This ring closes the front of a 105 mm robot joint, holds the output bearing's outer ring and offers a mounting face to the robot's leg; 1,200 are needed a year, for dry use. Measured forward from the housing's joint face, the housing has a 102.6 mm register 1 mm deep, eight M3 threads on 98 mm at 0°, 45° and so on, and two 3 mm dowels on 96.6 mm at 11.25° and 191.25°, standing 3 mm proud; the bearing, 81 mm outside, lies from −0.5 to 4.5 mm, on a shim picked to its measured width, and must be clamped 0.04 mm before the joint closes, while a 73 mm output shoulder turns inside it. The leg seats at 5.5 mm round an 85 mm pilot 2 mm high, with eight M4 screws on 97 mm at 22.5° and every 45° on, and the joint sees 90 Nm of torque, 2.81 kN of pull and 98 Nm of bending.

The M4 threads can be only 5.5 mm long before they meet the joint, so the ring is 7075-T6. It is turned from tube, with spigot and bearing seat in one chucking to keep them concentric.

The seat is 80.985 mm for a light press and 4.46 mm deep, which gives the 0.04 mm of clamping. A 78.5 mm lip holds the bearing and clears the turning shoulder by 2.75 mm.

Eight notches sink the M3 heads and leave 2.3 mm under them. The worst screw carries 2,810/8 + 4 × 98/(8 × 0.098) = 850 N. The two dowel holes are reamed to 3.03 mm; sharing evenly, each dowel carries 90/(2 × 0.0483) = 930 N.

Fourteen rear pockets save weight. They leave 1.3 mm under the mounting face and 0.9 mm in the spigot. The thinnest wall, 0.6 mm, is in the spigot outside the M3 holes.

CAD program (CadQuery, mm):

```python
"""Front ring. z runs forward along the axis, and the housing's joint face is at z = 44."""

import math
import cadquery as cq

LEAD = 0.3  # lead-in chamfer of bores, spigots and holes
EDGE = 0.3  # chamfer of the outer edges
SEAM = 0.15  # chamfer at a seam
SLIP = 0.03  # clearance of a spigot, off the shaft
PIN_SLIP = 0.03
SEAT = 0.015  # a bearing's outer ring is this much tight in its seat
NIP = 0.04  # the front ring clamps the main bearing by this much
POINT = 140  # drill point
CLEARANCE = {2: 2.3, 2.5: 2.8, 3: 3.3, 4: 4.2}
CASE_D = 105
FRONT_SEAM = 45
FRONT_FACE = 49.5
PILOT_D, PILOT_TOP, PILOT_BORE = 85, 51.5, 78.5
MOUNT_CIRCLE, MOUNT_THREAD, MOUNT_ANGLES = 97, 4, [22.5 + 45 * k for k in range(8)]
FRONT_MOUNT_DEPTH = 5.5
RIM_CIRCLE = 98
RIM_THREAD = 3
FRONT_SCREW_ANGLES = [45 * k for k in range(8)]
NOTCH_WIDTH, NOTCH_DEPTH, NOTCH_ROUND = 6.2, 3.2, 0.6
REGISTER_D, SEAM_GAP = 102.6, 0.05  # the ring bears on the joint face inside the register, and its rim stays SEAM_GAP off the housing
FRONT_JOINT = FRONT_FACE - FRONT_MOUNT_DEPTH
DOWEL, FRONT_DOWEL_CIRCLE, FRONT_DOWEL_ANGLES = (3, 6), 96.6, [11.25, 191.25]  # carry the torque from housing to front ring
RING_POCKET, RING_POCKET_ANGLES = (47.8, 5.2, 6, 48.2), [a + side * 11.25 for a in FRONT_SCREW_ANGLES for side in (-1, 1) if a + side * 11.25 not in FRONT_DOWEL_ANGLES]
MAIN_BEARING = (70, 81, 5)
MAIN_BEARING_Z = 43.5
MAIN_BEARING_TOP = MAIN_BEARING_Z + MAIN_BEARING[2]
REAM_STOCK, REAM_ROOM = 0.2, 0.8  # a blind reamed hole is drilled this much smaller and deeper
RING_REAR_OUTSIDE = [(REGISTER_D - SLIP, FRONT_JOINT, LEAD), (REGISTER_D - SLIP, FRONT_SEAM + SEAM_GAP), (CASE_D, FRONT_SEAM + SEAM_GAP, SEAM)]
RING_FRONT_OUTSIDE = [(CASE_D, FRONT_FACE, EDGE), (PILOT_D, FRONT_FACE), (PILOT_D, PILOT_TOP, EDGE)]
RING_INSIDE = [(MAIN_BEARING[1] - SEAT, FRONT_JOINT, LEAD), (MAIN_BEARING[1] - SEAT, MAIN_BEARING_TOP - NIP), (PILOT_BORE, MAIN_BEARING_TOP - NIP), (PILOT_BORE, PILOT_TOP, EDGE)]


def polar(radius, angle):
    return radius * math.cos(math.radians(angle)), radius * math.sin(math.radians(angle))


def on_circle(diameter, angles):
    return [polar(diameter / 2, a) for a in angles]


def section(outside, inside):
    """Half section of a turned piece."""
    corners = outside + inside[::-1]
    places = [cq.Vector(d / 2, z) for d, z, *_ in corners]
    points = []
    for i, (place, corner) in enumerate(zip(places, corners)):
        if len(corner) == 3:
            for neighbour in (places[i - 1], places[(i + 1) % len(places)]):
                points.append(place + (neighbour - place).normalized() * corner[2])
        else:
            points.append(place)
    return cq.Workplane("XZ").polyline([(p.x, p.y) for p in points]).close()


def reaming(d, depth):
    """A blind reamed hole that goes up from z = 0, with a chamfered mouth."""
    drill, bottom = round(d - REAM_STOCK, 1), depth + REAM_ROOM
    tip = bottom + drill / 2 / math.tan(math.radians(POINT / 2))
    return (
        cq.Workplane("XZ")
        .polyline([
            (0, 0),
            (d / 2 + LEAD, 0),
            (d / 2, LEAD),
            (d / 2, depth),
            (drill / 2, depth),
            (drill / 2, bottom),
            (0, tip),
        ])
        .close()
        .revolve(360, (0, 0, 0), (0, 1, 0))
    )


def arc_slot(pocket, z):
    radius, width, arc = pocket[:3]
    inner, outer = radius - width / 2, radius + width / 2
    x, y = polar(radius, arc / 2)
    dy, dx = polar(width / 2, arc / 2)
    return (
        cq.Workplane("XY", origin=(0, 0, z))
        .moveTo(*polar(outer, -arc / 2))
        .threePointArc((outer, 0), polar(outer, arc / 2))
        .threePointArc((x - dx, y + dy), polar(inner, arc / 2))
        .threePointArc((inner, 0), polar(inner, -arc / 2))
        .threePointArc((x - dx, -y - dy), polar(outer, -arc / 2))
        .close()
    )


def notch_outline(z):
    """A slot into the case's rim on +x, with the corners that it leaves rounded."""
    half = NOTCH_WIDTH / 2
    cy = half + NOTCH_ROUND
    angle = math.degrees(math.asin(cy / (CASE_D / 2 - NOTCH_ROUND)))
    cx = polar(CASE_D / 2 - NOTCH_ROUND, angle)[0]
    rim_x, rim_y = polar(CASE_D / 2, angle)
    dx, dy = polar(NOTCH_ROUND, (angle - 90) / 2)
    return (
        cq.Workplane("XY", origin=(0, 0, z))
        .moveTo(RIM_CIRCLE / 2, half)
        .lineTo(cx, half)
        .threePointArc((cx + dx, cy + dy), (rim_x, rim_y))
        .lineTo(CASE_D / 2 + 1, rim_y)
        .lineTo(CASE_D / 2 + 1, -rim_y)
        .lineTo(rim_x, -rim_y)
        .threePointArc((cx + dx, -cy - dy), (cx, -half))
        .lineTo(RIM_CIRCLE / 2, -half)
        .threePointArc((RIM_CIRCLE / 2 - half, 0), (RIM_CIRCLE / 2, half))
        .close()
    )


ring = section(RING_REAR_OUTSIDE + RING_FRONT_OUTSIDE, RING_INSIDE).revolve(360, (0, 0, 0), (0, 1, 0))

notch = notch_outline(FRONT_FACE - NOTCH_DEPTH).extrude(NOTCH_DEPTH)
for a in FRONT_SCREW_ANGLES:
    ring = ring.cut(notch.rotate((0, 0, 0), (0, 0, 1), a))

pocket = arc_slot(RING_POCKET, FRONT_JOINT).extrude(RING_POCKET[3] - FRONT_JOINT)
for a in RING_POCKET_ANGLES:
    ring = ring.cut(pocket.rotate((0, 0, 0), (0, 0, 1), a))

front = cq.Workplane("XY", origin=(0, 0, FRONT_FACE))
ring = (
    ring.copyWorkplane(front)
    .pushPoints(on_circle(RIM_CIRCLE, FRONT_SCREW_ANGLES))
    .hole(CLEARANCE[RIM_THREAD])
)
ring = (
    ring.copyWorkplane(front)
    .pushPoints(on_circle(MOUNT_CIRCLE, MOUNT_ANGLES))
    .cskHole(MOUNT_THREAD, MOUNT_THREAD + 2 * SEAM, 90)
)

dowel_hole = reaming(DOWEL[0] + PIN_SLIP, DOWEL[1] / 2 + LEAD)
for x, y in on_circle(FRONT_DOWEL_CIRCLE, FRONT_DOWEL_ANGLES):
    ring = ring.cut(dowel_hole.translate((x, y, FRONT_JOINT)))

result = ring
```
